An aluminium heat sink is screwed down onto a circuit board with live 12 V copper under it. Something must keep the two apart electrically.
- Datum: the left of two M3 screws. The right one is 33 mm to its right.
- The sink's foot reaches 19 ahead of the datum, 3 behind, 12.5 left and 42.5 right.
- Transistor leads pass through 1.1 mm holes in a row 6.2 behind the datum. These must stay open for soldering.
- Thermistor leads pass through 0.8 mm holes 44 right of the datum. These too must stay open.
- The sink may reach 95 °C, and the screws clamp it permanently.
- The material must be flame-retardant.
- One per unit, 20,000 units a year.

A single flat film under the whole foot is enough, because the screws clamp it and it needs no glue. I choose flame-retardant polycarbonate, 0.25 thick. It stands 95 °C and is stiff enough to lay in place by hand.

The film is 25 x 56. It shows 1 ahead of the foot, 2 behind and 0.5 at each end, so the metal edge never sits directly on the board. The solder holes set the limits: the rear edge stops 0.65 short of the transistor leads' holes, and the right edge 0.6 short of the thermistor's. Two 3.2 holes pass the screws and also locate the film. Corners have a radius of 1. A steel-rule die cuts this outline cheaply.

CAD program (FreeCAD, mm):

```python
"""Liner. The brief's datum, the left screw, is at X 65, Y 22; +X runs behind it, +Y to its left and +Z up from the board."""

import FreeCAD as App
import Part
from FreeCAD import Vector

CLEAR = 3.2
FIN_Y = (32, 22, 13, 4.5, -4, -11, -18)
LINER = 0.25
SINK_SCREWS = [(65, FIN_Y[1]), (65, FIN_Y[5])]
LINER_CUT = ((25, 56), (57.5, 7), SINK_SCREWS, LINER)


def die_cut(size, middle, holes, thickness):
    """A rectangle of film with clearance holes."""
    corner = Vector(middle[0] - size[0] / 2, middle[1] - size[1] / 2, 0)
    film = Part.makeBox(size[0], size[1], thickness, corner)
    uprights = [e for e in film.Edges if e.BoundBox.ZLength > thickness / 2]
    film = film.makeFillet(1, uprights)
    if holes:
        drills = [Part.makeCylinder(CLEAR / 2, thickness, Vector(x, y, 0)) for x, y in holes]
        film = film.cut(drills)
    return film


result = die_cut(*LINER_CUT)
Part.show(result)
```
